Two trigger hooks in a wooden trap turn on this part. Positions are from the middle of the block's top.

The hooks' loops are 2.5 mm inside and 3.1 mm wide. They sit 34 mm either side of the middle, with their axis 1.7 mm above the wood and 12 mm behind the middle, away from the trap's entrances, and are threaded on from the ends before the part is fitted. Each pulls up with 4.5 N when the trap is set. Between and beyond the hooks the part lies in a groove 2 mm wide, 2 mm deep and 136 mm long, where three staples cross it at the middle and 64 mm either side. Their crowns are driven down onto the wood, so nothing may stand above the groove there. The trap is made 30,000 times a year.

The axis has to be above the wood at the hooks and below it at the staples, so the rod is a wire with two low arches. Wire of 2 mm fills the groove and leaves 0.5 mm of play in the loops.

Between two staples 64 mm apart, a hook's 4.5 N bends it with at most 72 N mm, or 72 / 0.785 = 92 MPa. Half-hard low-carbon wire, with a yield of 450 MPa, is ample. It is bought coppered, and bent and cut on a wire former.

Each arch rises 2.7 mm and spans about 58 mm with its bends. That leaves 10 mm of low wire for the middle staple and 4 mm for each outer one, in a length of 134 mm. The top of each arch is straight for 10 mm, where the loop sits. The bends have a radius of 30 mm, which lets the loops slide over them, and the ends are plain.

The model, in CadQuery:

```python
"""Pivot rod, about the middle of the hooks' axis: 1.7 above the block's top and 12 behind its middle."""

import math

import cadquery as cq

HEIGHT = 70
STATIONS = (-34, 34)
ROD_D, ROD_L, ROD_BEND_R = 2, 134, 30
PIVOT_Z, ARCH_TOP, ARCH_SPAN = HEIGHT + 1.7, 14, 54

low = HEIGHT - ROD_D / 2 - PIVOT_Z


def rod_path():
    arch = [(-ARCH_SPAN / 2, low), (-ARCH_TOP / 2, 0), (ARCH_TOP / 2, 0), (ARCH_SPAN / 2, low)]
    points = [(-ROD_L / 2, low), *[(y + dy, z) for y in STATIONS for dy, z in arch], (ROD_L / 2, low)]
    corners = [cq.Vector(*p) for p in points]

    path = cq.Workplane("YZ").moveTo(*points[0])
    for before, corner, after in zip(corners, corners[1:], corners[2:]):
        d_in = (corner - before).normalized()
        d_out = (after - corner).normalized()
        setback = ROD_BEND_R * math.tan(d_in.getAngle(d_out) / 2)
        start = corner - d_in * setback
        end = corner + d_out * setback
        path = path.lineTo(start.x, start.y).tangentArcPoint((end.x, end.y), relative=False)
    return path.lineTo(*points[-1]).wire()


result = (
    cq.Workplane("XZ", origin=(0, -ROD_L / 2, low))
    .circle(ROD_D / 2)
    .sweep(rod_path())
)
```
